- Job: pass screw thrust from three rings of 3.175 mm balls (39 carrying) to a housing. 50,000 a year.
- Datum: flange seat z = 0, barrel towards +z; angles from the flange's long centre line.
- Housing: barrel 28 g6; flange 48 × 10, 40 over flats; 5.5 holes on a 38 circle at 0, ±45, 180 and ±135°. Length 50 at most.
- Screw: 5 lead, right hand, crest 16, ball circle 16.6; groove crosses 0° at z 2.6.
- Return plugs, 9.95 across, fitted from inside: 85°, z 6.28; 310°, z 14.41; 175°, z 22.53. Their channels are 3.5 wide.
- End wipers, 21.95 × 3.5, seat at z −5.7 and 28.4. M3 screws at 90°, z −7.3 and 30, hold them.
- Grease: M6 port in the rim at 22.5°, feeding the balls' side of the rear wiper.
- Load: 12.6 kN static, either way; backlash 0.05 at most.

Rolling contact needs a hard track, while the tapped ends should stay tough, so I choose 20MnCr5, case-hardened with the ends stopped off. A forged blank saves steel, as a 48 mm bar would mostly become chips.

The track is a gothic arch of 0.528 ball diameters in a 17 mm bore. It runs out into both 22 mm recesses, so a threading tool and a lap can pass through. At each 10 mm window it flares to the 3.5 mm channel, which loads the balls gradually.

A relief 26.8 mm across lets the grinding wheel finish the barrel. With the groove's root at radius 9.92 all round, that ring has 255 mm², so 12.6 kN gives 49 MPa.

The grease passage slants 15°. Drilled straight in from the port at z −5, a 2 mm hole would break into the rear recess.

The front M3 hole leaves 0.5 mm to the barrel's end, and 0.1 mm at the end's chamfer, so its screw must be tightened lightly.

The model, in FreeCAD:

```python
"""Nut body."""

import math
import FreeCAD as App
import Part
from FreeCAD import Vector

BARREL_D, BARREL_L = 28, 32
BARREL_FIT = 0.014  # under size: the middle of g6
FLANGE_D, FLANGE_T, FLATS = 48, 10, 40
BOLT_D, BOLT_CIRCLE, BOLT_ANGLES = 5.5, 38, (-45, 0, 45, 135, 180, 225)
CHAMFER = 0.4
NECK_D, NECK_W, NECK_RAMP = 26.8, 1.2, 0.6  # relief for the grinding wheel
DISH_D, DISH_ANGLE = 31.6, 3  # its part in the seat is dished, as the lathe has no face-grooving tool
PORT_D, PORT_DEPTH, PORT_ANGLE = 6, 8, 22.5  # grease port M6 x 1
PORT_CORE, PORT_CORE_DEPTH = 5, 10
PASSAGE_D, PASSAGE_Z, PASSAGE_SLANT = 2, -6.3, 15  # aimed from the port's mouth past the wiper, into the groove
INDEX_D, INDEX_DEPTH, INDEX_TURN = 3, 2, 60  # blind hole this far round from the middle deflector
LEAD = 5
BALL_D = 3.175  # grade 25, sorted within 0.01 of this for 0.05 of backlash at most on a master screw
BALL_CIRCLE, BORE_D = 16.6, 17
ARCH_R, ARCH_OFFSET = 0.528 * BALL_D, 0.056  # gothic arch with 0.02 of axial play
TRACK_Z = 2.6  # where the groove crosses angle 0
EASE_R, EASE_OFFSET, EASE_TILT = 6, 2.5, 6  # the track flares to the return's size at each window, so that balls take up load on a ramp
WINDOW_D = 10
WINDOW_FIRST, WINDOW_STEP = 85, 585
WINDOW_TURNS = [WINDOW_FIRST + n * WINDOW_STEP for n in range(3)]  # even steps put the middle one opposite the others
INDEX_ANGLE = WINDOW_TURNS[1] + INDEX_TURN
CHANNEL_D = 3.5
RECESS_D, RECESS_R = 22, 0.5
SET_D = 3
SET_ANGLE, SET_Z = 90, (-7.3, 30)  # equally far from a land, so that one wiper fits both ends
SET_ABOVE = 1.6  # from the floor of its recess
FLOOR_Z = (SET_Z[0] + SET_ABOVE, SET_Z[1] - SET_ABOVE)

X, Y, Z = Vector(1, 0, 0), Vector(0, 1, 0), Vector(0, 0, 1)


def track_z(angle):
    """Height of the groove's middle, this many degrees along the track."""
    return TRACK_Z + LEAD * angle / 360


def land_z(angle):
    """Height of the land just above it."""
    return track_z(angle) + LEAD / 2


def dish_z(r):
    return (r - DISH_D / 2) * math.tan(math.radians(DISH_ANGLE))


def radial(angle, r, z):
    """A plane that faces outward from the nut's axis."""
    out = Vector(math.cos(math.radians(angle)), math.sin(math.radians(angle)), 0)
    return App.Placement(out * r + Vector(0, 0, z), App.Rotation(Z, out.cross(Z), out, "ZXY"))


def passage():
    """The plane from which the grease passage is drilled; it faces outward."""
    return radial(PORT_ANGLE, FLANGE_D / 2, PASSAGE_Z) * App.Placement(Vector(), App.Rotation(Y, -PASSAGE_SLANT))


def drill(plane, d, length):
    """A cylinder that stands on a plane, or hangs below it if the length is negative."""
    cylinder = Part.makeCylinder(d / 2, abs(length), Vector(0, 0, min(length, 0)))
    return cylinder.transformed(plane.toMatrix())


def helical(section, start, end, z=0):
    """A section in the xz plane, swept between two angles along a right-hand helix that crosses angle 0 at z."""
    path = Part.Wire(Part.makeHelix(LEAD, LEAD * (end - start) / 360, BALL_CIRCLE / 2).Edges)
    solid = path.makePipeShell([section], True, True)
    return solid.rotated(Vector(), Z, start).translated(Vector(0, 0, z + LEAD * start / 360))


def arch_section():
    centre = BALL_CIRCLE / 2 - ARCH_OFFSET
    side, apex = ARCH_R - ARCH_OFFSET, centre + math.sqrt(ARCH_R**2 - ARCH_OFFSET**2)
    half = ARCH_R * math.sqrt(0.5)
    top, tip, bottom = Vector(centre, 0, side), Vector(apex, 0, 0), Vector(centre, 0, -side)
    return Part.Wire([
        Part.Arc(top, Vector(centre + half, 0, half - ARCH_OFFSET), tip).toShape(),
        Part.Arc(tip, Vector(centre + half, 0, ARCH_OFFSET - half), bottom).toShape(),
        Part.LineSegment(bottom, top).toShape(),
    ])


def circuit(angle):
    """The place of a deflector and its balls."""
    return App.Placement(Vector(0, 0, land_z(angle)), App.Rotation(Z, angle))


def ease_axis(angle):
    """The axis of the two rings that flare the track's ends: shifted towards the window, and tilted to the helix."""
    return circuit(angle) * App.Placement(Vector(EASE_OFFSET, 0, 0), App.Rotation(X, EASE_TILT))


def rounding(before, corner, after, r):
    """Start, middle and end of the arc that rounds a corner."""
    u, v = (before - corner).normalize(), (after - corner).normalize()
    half = u.getAngle(v) / 2
    reach = r / math.tan(half)
    return corner + u * reach, corner + (u + v).normalize() * (r / math.sin(half) - r), corner + v * reach


barrel, flange, recess, bore = (BARREL_D - BARREL_FIT) / 2, FLANGE_D / 2, RECESS_D / 2, BORE_D / 2
neck, back = NECK_D / 2, -FLANGE_T
groove = helical(arch_section(), 0, 360)

points = [Vector(x, 0, z) for x, z in (
    (recess, back), (flange - CHAMFER, back), (flange, back + CHAMFER), (flange, -CHAMFER), (flange - CHAMFER, 0),
    (DISH_D / 2, 0), (neck, dish_z(neck)), (neck, NECK_W - NECK_RAMP),
    (barrel, NECK_W), (barrel, BARREL_L - CHAMFER), (barrel - CHAMFER, BARREL_L), (recess, BARREL_L), (recess, FLOOR_Z[1]),
    (bore, FLOOR_Z[1]), (bore, FLOOR_Z[0]), (recess, FLOOR_Z[0]))]
outline, last = [], points[0]
for before, corner, after in zip(points, points[1:], points[2:] + points[:1]):
    if (corner.x == recess and back < corner.z < BARREL_L) or (corner.x == neck and corner.z < 0):
        start, middle, end = rounding(before, corner, after, RECESS_R)
        outline.append(Part.LineSegment(last, start).toShape())
        outline.append(Part.Arc(start, middle, end).toShape())
        last = end
    else:
        outline.append(Part.LineSegment(last, corner).toShape())
        last = corner
outline.append(Part.LineSegment(last, points[0]).toShape())

body = Part.Face(Part.Wire(outline)).revolve(Vector(), Z, 360)
body = body.common(Part.makeBox(2 * FLANGE_D, FLATS, 4 * BARREL_L, Vector(-FLANGE_D, -FLATS / 2, -2 * BARREL_L)))
for turn in range(-3, 6):  # the groove runs out into both recesses
    body = body.cut(groove.translated(Vector(0, 0, track_z(360 * turn))))
for angle in BOLT_ANGLES:
    hole = Part.makeCylinder(BOLT_D / 2, FLANGE_T, Vector(BOLT_CIRCLE / 2, 0, back))
    body = body.cut(hole.rotated(Vector(), Z, angle))
for angle in WINDOW_TURNS:
    body = body.cut(drill(radial(angle, 0, land_z(angle)), WINDOW_D, BARREL_D))
for angle in WINDOW_TURNS:
    for side in (-1, 1):
        place = ease_axis(angle) * App.Placement(Vector(0, 0, side * LEAD / 2), App.Rotation(Z, 180))
        body = body.cut(Part.makeTorus(EASE_R, CHANNEL_D / 2).transformed(place.toMatrix()))
for z in SET_Z:
    body = body.cut(drill(radial(SET_ANGLE, bore, z), SET_D, FLATS / 2))
body = body.cut(drill(radial(INDEX_ANGLE, BARREL_D / 2, land_z(WINDOW_TURNS[1])), INDEX_D, -INDEX_DEPTH))
for d, depth in (PORT_D, PORT_DEPTH), (PORT_CORE, PORT_CORE_DEPTH):
    body = body.cut(drill(radial(PORT_ANGLE, flange, back / 2), d, -depth))
body = body.cut(drill(passage(), PASSAGE_D, -flange))

result = body
Part.show(result)
```
